- Holds a toothed wheel against the shoulder of a gearbox shaft. Each robot has three such wheels, one steel and two aluminium: 900 washers a year.
- Wheel: 16 mm bore with a 5 mm keyway that reaches 10.3 mm from the axis. Its end has a recess 22 mm across and at least 5.5 mm deep.
- Shaft: ends 0.5 mm below the recess's floor, with an M5 thread in its middle.
- Screw: M5 countersunk, 90 degrees, head 11.2 mm across.
- Nothing may stand out of the recess, since one wheel runs 1 mm from a beam.
- Load: the screw's clamping force, about 5 kN, through starts and stops in both directions.
- Indoors, with oil mist.

The washer has to bridge a 16 mm bore and press on the wheel alone. At 21 mm across it drops into the 22 mm recess and still covers the keyway, all but the tips of its two outer corners, which lie 10.6 mm from the axis; that does no harm, as the ring bears on either side. The ring that bears is about 134 mm² after the keyway, so 5 kN presses with 37 MPa, which the aluminium wheels stand.

It is 3.5 mm thick. The countersink for the M5 head takes 2.85 mm of that and leaves a short plain bore of 5.5 mm, so the head ends flush and everything stays inside the recess. The cone also centres the washer.

At 900 a year, a plain round part like this is turned, countersunk and parted off the bar in one run, and free-cutting steel keeps that quick. Zinc plating is enough against oil mist. The outer edge has a 0.5 mm chamfer on the screw's side only, so the bearing face keeps its full width.

CAD program (build123d, mm):

```python
"""Shaft washer."""

from build123d import *

LEAD_IN = 0.5
WASHER_D = 21
WASHER_T = 3.5
CLEARANCE = {2.5: 2.9, 3: 3.4, 4: 4.5, 5: 5.5, 6: 6.6, 8: 9}


def turned(profile, mode=Mode.ADD):
    """A body of revolution about z, from its corners as (diameter, z)."""
    with BuildSketch(Plane.XZ) as half:
        Polygon(*[(d / 2, z) for d, z in profile], align=None)
    revolve(half.sketch, Axis.Z, mode=mode)


SHAFT_WASHER = [(CLEARANCE[5], 0), (WASHER_D, 0), (WASHER_D, WASHER_T - LEAD_IN), (WASHER_D - 2 * LEAD_IN, WASHER_T), (11.2, WASHER_T), (CLEARANCE[5], WASHER_T - (11.2 - CLEARANCE[5]) / 2)]

with BuildPart() as washer:
    turned(SHAFT_WASHER)

result = washer.part
```
